Background: a feeder bowl moves on three packs of flat springs, set 65 mm from its axis and leaning 20 degrees. This is one main spring; each pack has two.

Requirements:
- Both ends are clamped over a patch 25 mm wide and 18 mm long, with 70 mm free between.
- Two M6 bolts per clamp, 13 mm apart across the spring; the bolt rows are 88 mm apart.
- A 3 mm spring pin, 5 mm outward of each bolt row on the centre line, locks it to its spacers.
- In work one end shifts 0.27 mm each way, square to the face, at 100 Hz, and turns 0.22 degrees about the bowl's axis. The rare extreme is 1.3 mm.
- Stiffness square to the face: 150 to 200 N/mm.
- Edgewise it must be yielding, since only bolt friction holds that moment.
- Indoors, two shifts, 1,200 a year.

Tempered spring steel strip gives the fatigue strength, and laser cutting needs no press tool. Tumbling afterwards rounds the cut edges, where cracks would start.

Two 18 mm grips and 70 mm free make it 106 mm long. Thickness follows from stiffness. With an effective width of about 19 mm, 2.5 mm strip gives 206,000 × 19 × 2.5³ / 70³ = 178 N/mm, inside the band.

A plain 25 mm strip would be stiff edgewise and load the bolts. The sides therefore curve in to an 11.5 mm waist, where edgewise stiffness falls to (11.5/25)³, a tenth. The waist costs little strength, because a spring clamped at both ends carries no flat bending moment at its middle.

In work the force is 0.27 × 178 = 48 N. At the clamp that is 48 × 35 / 26 = 65 MPa of flat bending. Twist and edgewise bending add to it, so life is to be tested.

Bolt holes are 6.4 mm; the pin holes are 3 mm, so that the pins grip.

CAD program (CadQuery, mm):

```python
"""Leaf spring."""

import cadquery as cq

LEAF_W, LEAF_WAIST, LEAF_T, LEAF_FREE, LEAF_CORNER = 25, 11.5, 2.5, 70, 3
GRIP_L = 18
PACK_HOLE = 6.4
BOLT_X = (-6.5, 6.5)
PIN_D = 3
PIN_Y = 5
LEAF_L = LEAF_FREE + 2 * GRIP_L
BOLT_SPAN = LEAF_FREE + GRIP_L

depth = (LEAF_W - LEAF_WAIST) / 2
flank = ((LEAF_FREE / 2) ** 2 + depth ** 2) / (2 * depth)
flank_x = LEAF_WAIST / 2 + flank

leaf = (
    cq.Workplane("XY")
    .box(LEAF_W, LEAF_L, LEAF_T, centered=(True, True, False))
    .edges("|Z")
    .fillet(LEAF_CORNER)
    .faces(">Z")
    .workplane(origin=(0, 0, 0))
    .pushPoints([(x, end * BOLT_SPAN / 2) for end in (-1, 1) for x in BOLT_X])
    .hole(PACK_HOLE)
    .faces(">Z")
    .workplane(origin=(0, 0, 0))
    .pushPoints([(0, end * (BOLT_SPAN / 2 + PIN_Y)) for end in (-1, 1)])
    .hole(PIN_D)
    .faces(">Z")
    .workplane(origin=(0, 0, 0))
    .pushPoints([(-flank_x, 0), (flank_x, 0)])
    .circle(flank)
    .cutThruAll()
)

result = leaf
```
